An add-on position switch with an eight-tooth splined shaft, 7.5 mm across, plugs into the top of a valve actuator and needs a socket there that turns with the drive, at 13.5 rpm and with little torque. With heights from the post that supports it, a fixed 3 mm pin reaches 9.5 mm, and a 54-tooth wheel of module 0.8, shifted by -0.3, drives it from 26.4 mm away between 0.5 and 8.5 mm. The cover has a bore of 12.6 mm for a 10 x 1.5 O-ring from 34 to 37 mm and a 10.3 mm hole from there to its outside at 39; a steel plate's edge passes 8.4 mm from the axis. The open top gets wet (IP54, 0 to 50 °C), and 50,000 are made a year.

The drive is low in the gearbox and the switch plugs in at the roof, so one long acetal moulding joins the two. The spacing gives 2 × 26.4 / 0.8 - 54 = 12 teeth. They are shifted by +0.3 to suit the wheel and to avoid undercut.

Water can stand in the open socket, so the part must not be a through tube. A floor 1.5 mm thick separates the pin's bore from the hollow above. Outside, a 10 mm neck carries the O-ring in a gap of 1.3 mm, which squeezes its 1.5 mm cord, and a shoulder supports it from below.

The pin guides the lower end with 0.15 mm of play, and the cover's hole guides the neck. Between them the body is 12 to 13 mm across. It starts 0.5 mm above the wheel and clears the plate by almost 2 mm.

The spline is 6 mm deep and 7.8 mm across at the mouth, so the 7.5 mm shaft slips in by hand.

CAD program (build123d, mm):

```python
"""Accessory socket."""

from math import acos, cos, degrees, pi, radians, sin, tan
from build123d import *

SHOULDER = 132.5
PIN_D = 3
HIGH_REST = 93.5
HUB_D = 6
GEAR_PLAY = 0.15
GEAR_LAND = 7.5
SOCKET_PINION = (2.5, 9)
SOCKET_SEAL_Z = 128.5
SHIFT, BACKLASH = 0.3, 0.18  # in modules
MESHES = [(0.8, 14, 54, 127), (0.6, 15, 40, 55), (0.6, 18, 45, 57), (0.6, 18, 48, 58), (0.6, 18, 48, 84), (0.5, 14, 50, 170)]
SOCKET_MESH = (0.8, 12, 54, -90)
CUT = Mode.SUBTRACT


def outline(corners):
    with BuildSketch() as sketch:
        Polygon(*[c[:2] for c in corners], align=None)
        for x, y, *r in corners:
            if any(r):
                fillet(sketch.vertices().sort_by_distance((x, y, 0))[0], r[0])
    return sketch.face()


def pad(corners, start, end, draft=0, mode=Mode.ADD, plane=Plane.XY):
    """An outline extruded from start to end along the plane's normal; it narrows by the draft on its way."""
    way = plane.z_dir * (end - start)
    solid = Solid.extrude(plane.offset(start) * outline(corners), way)
    if draft:
        sides = [f for f in solid.faces() if abs(f.normal_at().dot(plane.z_dir)) < 0.5]
        solid = solid.draft(sides, Plane(plane.offset(start).origin, z_dir=way), draft)
    add(solid, mode=mode)


def turned(profile, places=((0, 0),), mode=Mode.ADD):
    """A profile of (diameter, z), revolved about an upright axis at each place."""
    corners = [(0, profile[0][1]), *[(d / 2, *rest) for d, *rest in profile], (0, profile[-1][1])]
    solid = Solid.revolve(Plane.XZ * outline(corners), 360, Axis.Z)
    with Locations(*places):
        add(solid, mode=mode)


def boss(d, start, end, places=((0, 0),), draft=0, mode=Mode.ADD):
    turned([(d, start), (d - 2 * abs(end - start) * tan(radians(draft)), end)], places, mode)


def hole(d, start, end, places=((0, 0),), draft=0):
    boss(d, start, end, places, draft, CUT)


def teeth(module, count, shift, phase, z0, z1, pointed):
    """Spur teeth of 20 degrees; one points along phase. Each flank is an arc through three points of the involute"""
    pitch, pressure = module * count / 2, radians(20)
    base, root, tip = pitch * cos(pressure), pitch + module * (shift - 1.3), pitch + module * (shift + 1)
    foot = max(base, root + 0.2 * module)

    def point(radius, tooth, side, flare=0):
        roll = acos(min(base / radius, 1))
        half = (pi / 2 + 2 * shift * tan(pressure) - BACKLASH / 2) / count + tan(pressure) - pressure - tan(roll) + roll
        return Vector(radius, 0, z0).rotate(Axis.Z, phase + 360 * tooth / count + side * degrees(half + flare / radius))

    edges = []
    for k in range(count):
        for side in (-1, 1):
            edges.append(Edge.make_line(point(root, k, side, 0.1 * module), point(foot, k, side)))
            edges.append(Edge.make_three_point_arc(*[point(r, k, side) for r in (foot, (foot + tip) / 2, tip)]))
        edges.append(Edge.make_line(point(tip, k, -1), point(tip, k, 1)))
        edges.append(Edge.make_line(point(root, k, 1, 0.1 * module), point(root, k + 1, -1, 0.1 * module)))
    extrude(Face(Wire(edges)), z1 - z0, dir=(0, 0, 1))
    if pointed:  # at the upper (1) or lower (-1) end, so that they slide into mesh
        end = z1 if pointed > 0 else z0
        with BuildPart(mode=CUT), PolarLocations(0, count, phase):
            for side in (-1, 1):
                bevel = [(-0.1 * side, end + 0.15 * pointed), (0.75 * side, end - 0.7 * pointed), (0.75 * side, end + 0.15 * pointed)]
                pad(bevel[::side * pointed], root + 0.1, tip + 0.1, plane=Plane.YZ)


def pinion(mesh, z0, z1, pointed=0, wheel_turn=0):
    module, count, wheel_count, bearing = mesh
    teeth(module, count, SHIFT, bearing + 180 + (180 - wheel_turn * wheel_count) / count, z0, z1, pointed)


def bearing_bore(pin_d, start, length):
    """A straight land from start, relieved and drafted toward both ends."""
    d, end = pin_d + GEAR_PLAY, min(start + GEAR_LAND, length)
    hole(d, start, end)
    for z0, z1 in ((start, 0), (end, length)):
        if z0 != z1:
            turned([(d + 0.3, z0), (d + 0.6, z1)], mode=CUT)


top, seal = SHOULDER - 0.2 - HIGH_REST, SOCKET_SEAL_Z - HIGH_REST
with BuildPart() as part:
    pinion(SOCKET_MESH, *SOCKET_PINION, wheel_turn=MESHES[0][3] - SOCKET_MESH[3])
    boss(HUB_D, 0, SOCKET_PINION[0], draft=-2)
    turned([(13, SOCKET_PINION[1]), (12.2, seal), (10, seal), (10, seal + 2), (9.9, top)])
    bearing_bore(PIN_D, 3.5, 10)
    turned([(5.7, 11.5), (6.4, top)], mode=CUT)
    spline = [((3.9 if k % 4 < 2 else 3.3) * cos(k * pi / 16), (3.9 if k % 4 < 2 else 3.3) * sin(k * pi / 16)) for k in range(32)]
    pad(spline, top, top - 6, 0.5, CUT)

result = part.part
```
